Closes the drain of a drone's spray tank and carries the strainer out with it. The operator opens it daily, in gloves.

From the drain boss's lower end, upward:
- Female thread M40 x 2 from 2 to 11 mm, in a boss 62 mm outside.
- Sealing bead on the end itself. It presses a loose flat gasket, 56 x 40.5 x 2 mm, down to 1.7 mm.
- A stop at 34 mm for the strainer, a tube 28 mm across and 27.1 mm high. It must stand on the cap with less than 1 mm of play under that stop, and pull off by hand.

Downward there is 28 mm of free height before ground clearance suffers.

It holds back 0.05 bar of pesticide or fertiliser, in sun and dust. 200 a year.

Spray chemicals and only 200 pieces a year point to polypropylene, turned from rod: thread, seat and grip come in one chucking, and the part is then parted off and faced.

The flange is 68 mm across and 18 mm thick. It stands 3 mm proud of the boss all round, and its rim is knurled for gloved fingers. Below the knurl is a 1.5 mm chamfer, so a 6 mm flange would leave them only 4.5 mm of rim, too little to tighten the cap onto its gasket and open it daily. At 18 mm they have 16.5 mm of knurl, and the flange ends 19.7 mm below the boss, within the 28 mm that are free. Its flat top carries the gasket.

Above it, a 3 mm relief of 37.2 mm diameter lets the threading tool run out. The M40 x 2 thread follows, up to 12 mm above the flange, with a chamfered start.

A pocket 4 mm deep in the top holds the strainer. At 27.92 mm it grips the 28 mm tube lightly. Its floor is 8 mm above the flange, or 6.3 mm above the boss's end, so the strainer's top comes to 33.4 mm and has 0.6 mm of play under the stop.

CAD program (build123d, mm):

```python
"""Outlet cap. z points up from the flange's top, which lies 1.7 mm below the boss's end."""

from build123d import *

DRAIN_D, DRAIN_H, DRAIN_EDGE, DRAIN_TOP = 68, 18, 1.5, 12  # outlet cap; its flange is thick enough for gloved fingers to grip
PLUG_M = 40
PLUG_ROOT = 37.2
PLUG_RELIEF = 3
FILTER_SEAT_D = 27.92
FILTER_SEAT = 4


def turned(points):
    """A solid of revolution about z from its (radius, z) outline."""
    with BuildPart() as solid:
        with BuildSketch(Plane.XZ):
            Polygon(*points, align=None)
        revolve(axis=Axis.Z)
    return solid.part


r, m, root, seat, top = DRAIN_D / 2, PLUG_M / 2, PLUG_ROOT / 2, FILTER_SEAT_D / 2, DRAIN_TOP

result = turned([(0, -DRAIN_H), (r - DRAIN_EDGE, -DRAIN_H), (r, DRAIN_EDGE - DRAIN_H), (r, 0), (root, 0), (root, PLUG_RELIEF), (m, PLUG_RELIEF), (m, top - (m - root)), (root, top),
               (seat, top), (seat, top - FILTER_SEAT), (0, top - FILTER_SEAT)])  # the rim is knurled
```
